The rear housing of a 55 mm square servo motor holds the rear bearing, brake, encoder and two cable connectors. Datum: front face and axis, y up. A 50 mm spigot enters the front and a 48 mm one the rear, at 40 mm, both 4.5 mm long. The 26 x 8 mm bearing goes in from the front to start at 5.6 mm, pushed rearward by about 60 N. The brake, in front, has four M2.5 threads on a 37 mm circle, at 0°, 90°, 180° and 270°. Its 26 mm pilot follows the bearing into the seat, and its screws, at 0.25 N m, clamp the outer ring with up to about 2,000 N. Lead sockets 4.6 mm thick and 6, 10 and 10 mm wide pass through at radius 19.1 mm, at 22°, 55° and 125°. The 36 mm encoder's arm is screwed down with M2.5 screws at 18.6 mm, radius 20.5 mm, at 157.5° and 337.5°. On top, 20 mm back and 14.25 mm either side, sit connectors with four M2.5 screws on a 19.8 mm square and an 11.5 mm lead hole. M3 tie screws pass at (±17.5, -22.6) and (±22.6, 17.5). The rear cover's M3 screws enter at (±17.5, 22.6) and (±22.6, -17.5). A 2 mm dowel clocks each joint: the front one, at (-23.8, -13.3), is fast in the neighbour, the rear one, at (23.8, -13.3), in this housing. An earth terminal is needed; from it, the joint faces at both ends earth the rest of the motor's frame. Yearly: 4,000.

So many seats in one piece call for a die casting, A380, machined only where something fits. A 6 mm bulkhead parts the brake from the encoder. The bearing's 26 mm seat and the 50 mm recess both open to the front; a 2 mm shoulder with a 22 mm bore takes the rearward push and the brake's clamp. Together they bend its root to about 40 MPa, well below A380's yield of about 160 MPa.

Two curved windows, 6 mm wide, let the three sockets through. Two cast posts are faced at 18.6 mm and tapped for the encoder's arm. The tie screws' heads sit in counterbores at 26.6 mm, reached from the rear.

The top is milled flat. Near the middle it would be only about 4.6 mm thick, while a connector's tapped hole with its drill point needs 5.8 mm, so a rib inside thickens it there. The earth terminal gets a 6.4 mm spot face, kept free of paint. The joint faces at both ends stay bare too, since they carry the earth on.

The part in build123d (millimetres):

```python
"""Connector housing."""

from math import cos, radians, sin, tan
from build123d import *

FRAME, CORNER_R, TOP_CORNER_R = 55, 4.5, 0.8
HALF = FRAME / 2
FLANGE_L = 9
HOUSING_L = 94
MIDDLE_L = 26.7
REAR_L = 40
HOUSING_AT = FLANGE_L                                # stations behind the motor's mounting face; this housing's front face is at REAR_AT
MIDDLE_AT = HOUSING_AT + HOUSING_L
REAR_AT = MIDDLE_AT + MIDDLE_L
SCREW_OUT = 22.6
SCREW_IN = 17.5
COVER_SCREWS = [(SCREW_IN, SCREW_OUT), (-SCREW_IN, SCREW_OUT), (-SCREW_OUT, -SCREW_IN), (SCREW_OUT, -SCREW_IN)]
STOCK, DRAFT, CORE_DRAFT, LEAD_IN = 0.6, 0.5, 1.5, 0.5
SWING_R = 40                                         # clears the corners of a casting on the lathe
SMALL_SPIGOT = 48
LARGE_SPIGOT = 50
SPIGOT_L = 4.5
RECESS_L = SPIGOT_L + 0.1
PITCH = {2.5: 0.45, 3: 0.5, 4: 0.7}
CLEAR_D = 3.4
SINK_D = 6
DRILL_POINT = 140
TIE_SCREWS = [(x, -y) for x, y in COVER_SCREWS]
COVER_TAP = 10.5
DOWEL_D = 2
DOWEL_DEPTH = 3.5
SOCKET_D = 2.2
DOWEL_OUT = 23.8
DOWEL_Y = -13.3
MIDDLE_DOWEL = (DOWEL_OUT, DOWEL_Y)
REAR_DOWEL, COVER_DOWEL = (-DOWEL_OUT, DOWEL_Y), MIDDLE_DOWEL
CORNER_POCKET_W, POCKET_DRAFT, CAST_R, RIB_BLEND = 4.8, 2, 0.8, 0.5
REAR_OD = 26
BEARING_W = 8
BULKHEAD_T, REAR_BOSS_D, SHOULDER_D, SHOULDER_T, BEARING_SINK = 6, 31, 22, 2, 1
FLOOR_Z = RECESS_L + BULKHEAD_T
REAR_BEARING_Z = RECESS_L + BEARING_SINK
REAR_BOSS_Z = REAR_BEARING_Z + BEARING_W + SHOULDER_T
CHAMBER_D, RIB_W, RIB_Y, RIB_Z = 45.6, 13, 20.3, 33.5
POST_R, POST_D, POST_Z, POST_ANGLES, POST_TAP = 20.5, 5.6, 18.6, (157.5, 337.5), 5.6
POST_FACE_W, POST_FACE_FROM, POST_FACE_TO = 6, 17, 19.9
POWER_WAY = 55
THERMAL_WAY = 125
BRAKE_WAY = 22
WINDOW_R, WINDOW_W, WINDOW_REACH, BRAKE_REACH = 19.3, 6, 11, 4
WINDOWS = [                                          # start angle and arc
    (BRAKE_WAY - BRAKE_REACH, POWER_WAY + WINDOW_REACH - BRAKE_WAY + BRAKE_REACH),
    (THERMAL_WAY - WINDOW_REACH, 2 * WINDOW_REACH),
]
SPOT_FACE_Z, BRAKE_SPOT_D = FLOOR_Z - 0.3, 5.2
EARTH_R, EARTH_ANGLE, EARTH_SPOT_D = 19.2, 297, 6.4  # the lug's seat is spot-faced and kept free of paint
WIRE_HOLE_D, WIRE_HOLE_Y, TIE_SEAT_Z = 11.5, 14, 26.6
BRAKE_CIRCLE = 37
BRAKE_HOLE_D = 2.9
SWIVEL_AT = 149.7
SWIVEL_PITCH = 28.5
BASE_HOLES = 19.8
BASE_TAP = 4.7
SWIVEL_Z = SWIVEL_AT - REAR_AT
BASE_SCREWS = [(side * SWIVEL_PITCH / 2 + i * BASE_HOLES / 2, SWIVEL_Z + j * BASE_HOLES / 2) for side in (1, -1) for i, j in ((-1, -1), (1, -1), (1, 1), (-1, 1))]


def polar(r, angle):
    return r * cos(radians(angle)), r * sin(radians(angle))


BRAKE_SCREWS = [polar(BRAKE_CIRCLE / 2, 90 * k) for k in range(4)]
POSTS = [polar(POST_R, a) for a in POST_ANGLES]
EARTH = polar(EARTH_R, EARTH_ANGLE)


def half_section(outline):
    """Radius and height, to revolve about Z."""
    with BuildSketch(Plane.XZ) as sketch:
        Polygon(*outline, align=None)
    return sketch.sketch


def discs(z, d, spots=((0, 0),)):
    with BuildSketch(Plane.XY.offset(z)) as sketch:
        with Locations(*spots):
            Circle(d / 2)
    return sketch.sketch


def rounded_outline(corners):
    """A closed outline through (x, y, corner radius)."""
    with BuildSketch() as sketch:
        Polygon(*[c[:2] for c in corners], align=None)
        for x, y, radius in corners:
            if radius:
                fillet(sketch.vertices().sort_by_distance((x, y, 0))[0], radius)
    return sketch.sketch


def cone(d, foot, tip, draft=3, blend=0):
    """A cast boss or a core: d across at its foot, drafted and rounded toward its tip; blend is a fillet round the foot."""
    way, small = (1 if tip > foot else -1), d / 2 - abs(tip - foot) * tan(radians(draft))
    root = [(0, foot - 0.2 * way, 0), (d / 2 + 1.2 * blend, foot - 0.2 * way, 0), (d / 2 + 1.2 * blend, foot, 0)] if blend else [(0, foot, 0)]
    with BuildPart() as lump:
        revolve(Plane.XZ * rounded_outline([*root, (d / 2, foot, blend), (small, tip, min(CAST_R, small / 2)), (0, tip, 0)]), Axis.Z)
    return lump.part


def corner_pocket(face, floor):
    """The core that hollows a corner, across the places of both of its screws."""
    start = face - STOCK if floor > face else face + STOCK
    with BuildPart() as pocket:
        with BuildSketch(Plane.XY.offset(start)):
            SlotCenterPoint(((SCREW_OUT + SCREW_IN) / 2,) * 2, (SCREW_OUT, SCREW_IN), CORNER_POCKET_W)
        extrude(amount=floor - start, taper=POCKET_DRAFT)
        fillet(pocket.faces().sort_by(Axis.Z)[-1 if floor > face else 0].edges(), CAST_R)
    return pocket.part


def tap_drill(d):
    return d - PITCH[d]


def drilled_depth(d, depth):
    return depth + 1.6 * PITCH[d]


def point_length(d):
    return d / 2 / tan(radians(DRILL_POINT / 2))


def tapped_hole(d, depth):
    """A blind thread from z = 0 downward, with the tap drill's run-out and point."""
    core, bottom = tap_drill(d), drilled_depth(d, depth)
    with BuildPart() as hole:
        revolve(half_section([(0, 0), (d / 2, 0), (d / 2, -depth), (core / 2, -depth), (core / 2, -bottom), (0, -bottom - point_length(core))]), Axis.Z)
    return hole.part


def dowel_hole():
    """Reamed 2 H7 from z = 0 downward, with a lead-in."""
    r, bottom = DOWEL_D / 2, DOWEL_DEPTH + 0.6
    with BuildPart() as hole:
        revolve(half_section([(0, 0), (r + 0.3, 0), (r, -0.3), (r, -DOWEL_DEPTH), (r - 0.05, -DOWEL_DEPTH), (r - 0.05, -bottom), (0, -bottom - point_length(DOWEL_D))]), Axis.Z)
    return hole.part


def dowel_socket():
    """Takes a dowel's free end with play: the spigot centres, the dowel only clocks."""
    r = SOCKET_D / 2
    with BuildPart() as hole:
        revolve(half_section([(0, 0), (r + 0.3, 0), (r, -0.3), (r, -DOWEL_DEPTH), (0, -DOWEL_DEPTH - point_length(SOCKET_D))]), Axis.Z)
    return hole.part


def on_rear(z, spots):
    return [Location((x, y, z)) for x, y in spots]


def on_front(z, spots):
    return [Location((x, y, z), (180, 0, 0)) for x, y in spots]


def mouth(d, z, way):
    """The lead-in of a bore that starts at z and runs that way."""
    return [(d / 2 + LEAD_IN, z), (d / 2, z + way * LEAD_IN)]


DECK = Plane(origin=(0, HALF, 0), x_dir=(-1, 0, 0), z_dir=(0, 1, 0))


def windows(z, width=WINDOW_W):
    with BuildSketch(Plane.XY.offset(z)) as sketch:
        for start, arc in WINDOWS:
            with BuildLine(mode=Mode.PRIVATE) as line:
                CenterArc((0, 0), WINDOW_R, start, arc)
            SlotArc(line.edge(), width)
    return sketch.sketch


def wire_cores():
    """The slide's two pins, from the deck down into the chamber."""
    with BuildPart() as cores:
        with Locations(*[DECK * Location((side * SWIVEL_PITCH / 2, SWIVEL_Z)) for side in (1, -1)]):
            add(cone(WIRE_HOLE_D - STOCK, 2 * STOCK, WIRE_HOLE_Y + STOCK - HALF))
    return cores.part


def rear_casting():
    top, deck = REAR_L + STOCK, HALF + STOCK
    with BuildPart() as chamber:
        add(cone(CHAMBER_D + 2 * (top - FLOOR_Z) * tan(radians(CORE_DRAFT)), top, FLOOR_Z, CORE_DRAFT))
        add(cone(REAR_BOSS_D, FLOOR_Z, REAR_BOSS_Z, blend=STOCK), mode=Mode.SUBTRACT)
        with BuildSketch(Plane.XY.offset(FLOOR_Z)):
            with PolarLocations(POST_R + POST_D / 2, 2, start_angle=POST_ANGLES[0]):
                SlotOverall(2 * POST_D + 0.8, POST_D + 0.8)
        extrude(amount=POST_Z + STOCK - FLOOR_Z, taper=3, mode=Mode.SUBTRACT)
        fillet(chamber.edges(Select.NEW), RIB_BLEND)
        with BuildSketch(Plane.XY.offset(FLOOR_Z)):
            with Locations((0, RIB_Y + 4)):
                RectangleRounded(RIB_W + 1, 8, 1.5)
        extrude(amount=RIB_Z - FLOOR_Z, taper=CORE_DRAFT, mode=Mode.SUBTRACT)
        fillet(chamber.edges(Select.NEW), RIB_BLEND)
    with BuildPart() as casting:
        outline = rounded_outline([(HALF, deck, TOP_CORNER_R), (-HALF, deck, TOP_CORNER_R), (-HALF, -HALF, CORNER_R), (HALF, -HALF, CORNER_R)])
        extrude(Pos(0, 0, top) * outline, -top - STOCK, taper=DRAFT)
        add(chamber.part, mode=Mode.SUBTRACT)
        add(cone(LARGE_SPIGOT - STOCK, -STOCK, RECESS_L - STOCK), mode=Mode.SUBTRACT)
        add(cone(REAR_OD - STOCK, RECESS_L - STOCK, REAR_BEARING_Z + BEARING_W - STOCK), mode=Mode.SUBTRACT)
        with PolarLocations(0, 2, start_angle=180, angular_range=180):
            add(corner_pocket(-STOCK, TIE_SEAT_Z - 3), mode=Mode.SUBTRACT)
        with PolarLocations(0, 2, angular_range=180):
            add(corner_pocket(-STOCK, FLOOR_Z + 1), mode=Mode.SUBTRACT)
        with Locations(*TIE_SCREWS[2:]):
            add(cone(CORNER_POCKET_W - 0.2, -STOCK, TIE_SEAT_Z - 3, 1.5), mode=Mode.SUBTRACT)
        with Locations(*TIE_SCREWS):
            add(cone(SINK_D - 0.4, top, TIE_SEAT_Z + 0.4, POCKET_DRAFT), mode=Mode.SUBTRACT)
        with Locations(*COVER_SCREWS):
            add(cone(tap_drill(3), top, top - 7.5), mode=Mode.SUBTRACT)
        add(wire_cores(), mode=Mode.SUBTRACT)
    return casting.part


shoulder, seat = REAR_BEARING_Z + BEARING_W, REAR_L - RECESS_L
outline = [
    (SWING_R, 0), (SWING_R, REAR_L), *mouth(SMALL_SPIGOT, REAR_L, -1), (SMALL_SPIGOT / 2, seat), (SHOULDER_D / 2, seat), (SHOULDER_D / 2, shoulder), (REAR_OD / 2, shoulder),
    *mouth(REAR_OD, RECESS_L, 1)[::-1], (LARGE_SPIGOT / 2, RECESS_L), *mouth(LARGE_SPIGOT, 0, 1)[::-1],
]
with BuildPart() as housing:
    add(rear_casting())
    revolve(half_section(outline), Axis.Z, mode=Mode.INTERSECT)
    split(bisect_by=DECK, keep=Keep.BOTTOM)
    extrude(windows(RECESS_L), BULKHEAD_T + 1, dir=(0, 0, 1), mode=Mode.SUBTRACT)
    extrude(discs(RECESS_L, BRAKE_HOLE_D, BRAKE_SCREWS), BULKHEAD_T, mode=Mode.SUBTRACT)
    extrude(discs(RECESS_L, 3, [EARTH]), BULKHEAD_T, mode=Mode.SUBTRACT)
    extrude(discs(SPOT_FACE_Z, EARTH_SPOT_D, [EARTH]), REAR_L, mode=Mode.SUBTRACT)
    extrude(discs(SPOT_FACE_Z, BRAKE_SPOT_D, BRAKE_SCREWS), REAR_L, mode=Mode.SUBTRACT)
    with BuildSketch(Plane.XY.offset(POST_Z)):
        with PolarLocations((POST_FACE_FROM + POST_FACE_TO) / 2, 2, start_angle=POST_ANGLES[0]):
            SlotCenterToCenter(POST_FACE_TO - POST_FACE_FROM, POST_FACE_W)
    extrude(amount=2 * STOCK, mode=Mode.SUBTRACT)
    with Locations(*on_rear(REAR_L, TIE_SCREWS)):
        CounterBoreHole(CLEAR_D / 2, SINK_D / 2, REAR_L - TIE_SEAT_Z)
    with Locations(*on_rear(REAR_L, COVER_SCREWS)):
        add(tapped_hole(3, COVER_TAP), mode=Mode.SUBTRACT)
    with Locations(*on_rear(POST_Z, POSTS)):
        add(tapped_hole(2.5, POST_TAP), mode=Mode.SUBTRACT)
    with Locations(*on_front(0, [REAR_DOWEL])):
        add(dowel_socket(), mode=Mode.SUBTRACT)
    with Locations(*on_rear(REAR_L, [COVER_DOWEL])):
        add(dowel_hole(), mode=Mode.SUBTRACT)
    with BuildSketch(DECK):
        with Locations((-SWIVEL_PITCH / 2, SWIVEL_Z), (SWIVEL_PITCH / 2, SWIVEL_Z)):
            Circle(WIRE_HOLE_D / 2)
    extrude(amount=WIRE_HOLE_Y - HALF, mode=Mode.SUBTRACT)
    with Locations(*[DECK * Location(spot) for spot in BASE_SCREWS]):
        add(tapped_hole(2.5, BASE_TAP), mode=Mode.SUBTRACT)

result = housing.part
```
